Ten thin wires leave a laser head's sealed mirror room through its roof and must end at a plug. The same spot must anchor the braid that tows the overhead cable conduit, so that no plug is pulled. Zero is the wire hole's centre, on the roof; "front" is away from the head.

- Wire hole: 20 mm. Roof: 12 mm thick, can be drilled, with screws put in from inside.
- Free roof: 23 mm to the rear, where a lens block stands, 22 mm to the front and 30 mm to one side. Overhang at the front is allowed.
- Panel socket: M16 × 1.5, 19 mm hexagon, facing front, with a plug and 7.5 mm cable that turns upward.
- Bought cable clamp: 34 × 20 mm foot, two M4 screws 24 mm apart. The cable runs through it 11 mm from the foot's face. It must hold that cable above the plug.
- Pull on the clamp: up to 50 N, upward and to the front.
- Dust must stay out. 300 a year.

The clamp must sit above the plug and in front of it, so the box gets a thick roof that reaches out over its socket. One piece milled from 6061 has no seam between roof and walls to leak or loosen under the tug, and is anodised.

The box is 46 × 40 mm on its foot and 76 mm high. A pocket of 38 × 28 mm, open below, takes the wires. The front wall is 4 mm and carries the socket, 16 mm up. That leaves 44 mm to the underside of the roof, for the plug and the cable's turn.

The roof is 16 mm thick and ends 46 mm in front of zero. Its end face takes the clamp's two M4 screws.

The rear wall is 8 mm, because two M3 screws come up into it from the mirror room. A pull to the front tips the box over its front edge: 50 N at 68 mm, against screws 36 mm back, is about 94 N for the pair. A pull straight up is far worse, for it tips the box back over its rear edge: 50 N at 77 mm, against screws only 4 mm from that edge, is about 960 N for the pair. Tightened to 1 N m, the two screws clamp with about 3,300 N, so they hold.

No screw presses the front wall down, so under a dry foot dust could creep into the mirror room. The foot is therefore set on the roof in a thin, unbroken bead of silicone-free, low-outgassing sealant, all round the pocket and the two screws. The screws are tightened while the bead is wet, so that the foot still bears on metal, and it cures before the mirror room is closed.

CAD program (build123d, mm):

```python
"""Junction box."""

import math
from collections import namedtuple
from functools import cache
from build123d import *

DRAFT = 1.5
LEAD = -0.5
PITCH = {3: 0.5, 4: 0.7, 5: 0.8, 6: 1, 8: 1.25, 10: 1.5, 12: 1.75, 16: 2}
CLEARANCE = {3: 3.4, 4: 4.5, 5: 5.5, 6: 6.6, 8: 9, 10: 11, 12: 13.5, 16: 18.5}
COUNTERBORE = {4: 8, 5: 10, 6: 11, 8: 15, 10: 18, 12: 20, 16: 34}
THICK = 4.76
CLAMP_WIDTH = 56
Clamp = namedtuple("Clamp", "bore width height apart size length grip")  # the last four are its screws'
HARNESS_CLAMP = Clamp(23, CLAMP_WIDTH, 34, 40, 6, 45, 34)
TOW_CLAMP = Clamp(14, 34, 22, 24, 4, 30, 22)
DECK_RIB, DECK_CLAMP_Y = (60, 265, 136), 118  # width, top, half length
MAST_Y = 64
MAST_X = -53
MAST_Z = 620
MAST_CLAMP_Y, DROP_CLAMP_Y, BRANCH_CLAMP_AT, BRANCH_LEAN = 22, -58, (-2, 520), 45
ARM_OUTSIDE = -194
ARM_CLAMPS = (175, 360, 545)
KEEL_Z = -92
NOSE_CLAMP_X = 220
BEAM_Z = 8
BODY_HALF = 40
JUNCTION = (46, 40, 76)
JUNCTION_AT = (126, 143)
TOW_LUG, SOCKET_Z = (JUNCTION[0], 46, 16), 16  # the junction box's roof reaches out over its socket, for the tow clamp: width, reach from the middle, height


def on_x(x, way=1, y=0, z=0):
    """The plane across X that looks along way; its own x is the link's Y."""
    return Plane((x, y, z), (0, 1, 0), (way, 0, 0))


def on_y(y, way=-1, x=0, z=0):
    """The plane across Y that looks along way; its own x is the link's X."""
    return Plane((x, y, z), (1, 0, 0), (0, way, 0))


def on_z(z, way=1, x=0, y=0):
    return Plane((x, y, z), (1, 0, 0), (0, 0, way))


def polar(radius, angle):
    return radius * math.cos(math.radians(angle)), radius * math.sin(math.radians(angle))


def ring(diameter, count, first=0.0):
    return [polar(diameter / 2, first + 360 * k / count) for k in range(count)]


def square(across, along=None):
    return [(a * across / 2, b * (along or across) / 2) for a, b in ((1, 1), (-1, 1), (-1, -1), (1, -1))]


def outline(points, radius=0.0):
    """A face through the points; radius rounds the corners that have no third number."""
    spots, corners, edges = [Vector(*p[:2]) for p in points], [], []
    for k, at in enumerate(spots):
        r = points[k][2] if len(points[k]) > 2 else radius
        back, on = (spots[k - 1] - at).normalized(), (spots[(k + 1) % len(spots)] - at).normalized()
        half = math.radians(back.get_angle(on)) / 2
        if r > 0:
            corners.append((at + back * (r / math.tan(half)), at + (back + on).normalized() * (r / math.sin(half) - r), at + on * (r / math.tan(half))))
        else:
            corners.append((at - back * r, at - on * r) if r else (at,))
    for corner, following in zip(corners, corners[1:] + corners[:1]):
        if len(corner) > 1:
            edges.append(Edge.make_three_point_arc(*corner) if len(corner) > 2 else Edge.make_line(*corner))
        edges.append(Edge.make_line(corner[-1], following[0]))
    face = Face(Wire(edges))
    return face if face.normal_at().Z > 0 else -face


def plate(width, height, radius, centre=(0, 0)):
    return outline([(centre[0] + u, centre[1] + v) for u, v in square(width, height)], radius)


def turned(profile, plane=Plane.XY, mode=Mode.ADD):
    """Revolves the (radius, height) profile about the plane's normal."""
    section = Plane(plane.origin, plane.x_dir, -plane.y_dir) * outline(profile)
    return revolve(section, Axis(plane.origin, plane.z_dir), mode=mode)


def prism(face, plane, height, taper=0.0, mode=Mode.ADD):
    """Extrudes the face from the plane along its normal, or against it if height is negative."""
    way = plane.z_dir * math.copysign(1, height)
    if not taper:
        return extrude(plane * face, abs(height), way, mode=mode)
    straight = Solid.extrude((plane * face).face(), way * abs(height))
    walls = [wall for wall in straight.faces() if abs(wall.normal_at().dot(way)) < 0.5]
    return add(straight.draft(walls, Plane(plane.origin, z_dir=way), taper), mode=mode)


Holes = namedtuple("Holes", "kind plane spots d depth pitch through", defaults=[0, False])
CENTRE = [(0, 0)]


def drilled(plane, spots, d, depth):
    return Holes("drill", plane, spots, d, depth, 0, True)


def tapped(plane, spots, size, depth, pitch=0, through=False):
    return Holes("tap", plane, spots, size, depth, pitch or PITCH[size], through)


def spotfaced(plane, spots, d, height):
    """A flat seat at the plane, cleared to that height above it."""
    return Holes("spot", plane.offset(height), spots, d, height)


def drill(*tables):
    """Cuts the holes. Under a blind thread or reamed hole the drill goes on a little."""
    for holes in tables:
        r, floor = holes.d / 2, -holes.depth
        profile = [(0, 0), (r - LEAD, 0), (r, LEAD), (r, floor)] if holes.kind == "bore" else [(0, 0), (r, 0), (r, floor)]
        if holes.kind == "drill" and not holes.through:
            floor -= 0.6 * r
        elif holes.kind in ("tap", "ream") and not holes.through:
            core = r - (holes.pitch or 0.2) / 2
            profile += [(core, floor), (core, floor := floor - (3 * holes.pitch or 1))]
        with BuildPart(mode=Mode.PRIVATE) as cutter:
            turned([*profile, (0, floor)])
        add([holes.plane.location * Pos(*spot) * cutter.part for spot in holes.spots], mode=Mode.SUBTRACT)


class Screws(namedtuple("Screws", "plane spots size length grip head", defaults=["Screw"])):
    """Screws whose heads bear on the plane, and that pass through grip before their thread takes hold."""

    def clear(self):
        return drilled(self.plane, self.spots, CLEARANCE[self.size], self.grip)

    def seats(self, height):
        return spotfaced(self.plane, self.spots, COUNTERBORE[self.size], height)

    def threads(self, through=0):
        return tapped(self.plane.offset(-self.grip), self.spots, self.size, through or math.ceil(self.length - self.grip + 1.5 * PITCH[self.size]), through=bool(through))

    def seen_from(self, plane):
        """The same screws in the coordinates of a piece that stands on that plane."""
        return self._replace(plane=Plane(plane.location.inverse() * self.plane.location))


def clamp_screws(plane, clamp=HARNESS_CLAMP):
    return Screws(plane.offset(clamp.grip), ring(clamp.apart, 2), clamp.size, clamp.length, clamp.grip)


def spun(plane, angle):
    return Plane(plane.location * Rot(0, 0, angle))


BODY_TOP = BEAM_Z + BODY_HALF
JUNCTION_SEAT = on_z(BODY_TOP, 1, *JUNCTION_AT)
JUNCTION_SCREWS = Screws(on_z(BODY_TOP - 12, -1, *JUNCTION_AT), [(-12, 16), (12, 16)], 3, 20, 12)
CLAMP_SEATS = {"mast": on_x(MAST_X, 1, MAST_CLAMP_Y, MAST_Z), "drop": on_x(MAST_X, 1, DROP_CLAMP_Y, MAST_Z), "left": spun(on_y(MAST_Y + THICK, 1, *BRANCH_CLAMP_AT), -BRANCH_LEAN),
               "nose": on_z(KEEL_Z, -1, NOSE_CLAMP_X), "tow": on_y(TOW_LUG[1], 1, 0, JUNCTION[2] - TOW_LUG[2] / 2),
               "right": Plane(Pos(0, 0, DECK_RIB[1]) * Rot(DRAFT, 0, 0) * Pos(0, -DECK_CLAMP_Y, 0)),
               **{name: on_y(ARM_OUTSIDE, z=z) for name, z in zip(("low", "middle", "high"), ARM_CLAMPS)}}
JUNCTION_ROOM, JUNCTION_ROOF = (38, 28, 8.5, (0, 2)), (TOW_LUG[0], TOW_LUG[1] + JUNCTION[1] / 2, 4, (0, TOW_LUG[1] / 2 - JUNCTION[1] / 4))
JUNCTION_HOLES = [JUNCTION_SCREWS.seen_from(JUNCTION_SEAT).threads(), tapped(on_y(JUNCTION[1] / 2, 1, 0, SOCKET_Z), CENTRE, 16, 5, 1.5, True),
                  clamp_screws(CLAMP_SEATS["tow"], TOW_CLAMP).threads()]


@cache
def make_junction_box():
    """Its foot is set on the roof in a bead of sealant, all round the pocket and the two screws; the bead isn't drawn."""
    with BuildPart() as box:
        prism(plate(*JUNCTION[:2], 4), Plane.XY, JUNCTION[2])
        prism(plate(*JUNCTION_ROOF), on_z(JUNCTION[2]), -TOW_LUG[2])
        prism(plate(*JUNCTION_ROOM), Plane.XY, JUNCTION[2] - 16, mode=Mode.SUBTRACT)
        drill(*JUNCTION_HOLES)
    return box.part


result = make_junction_box()
```
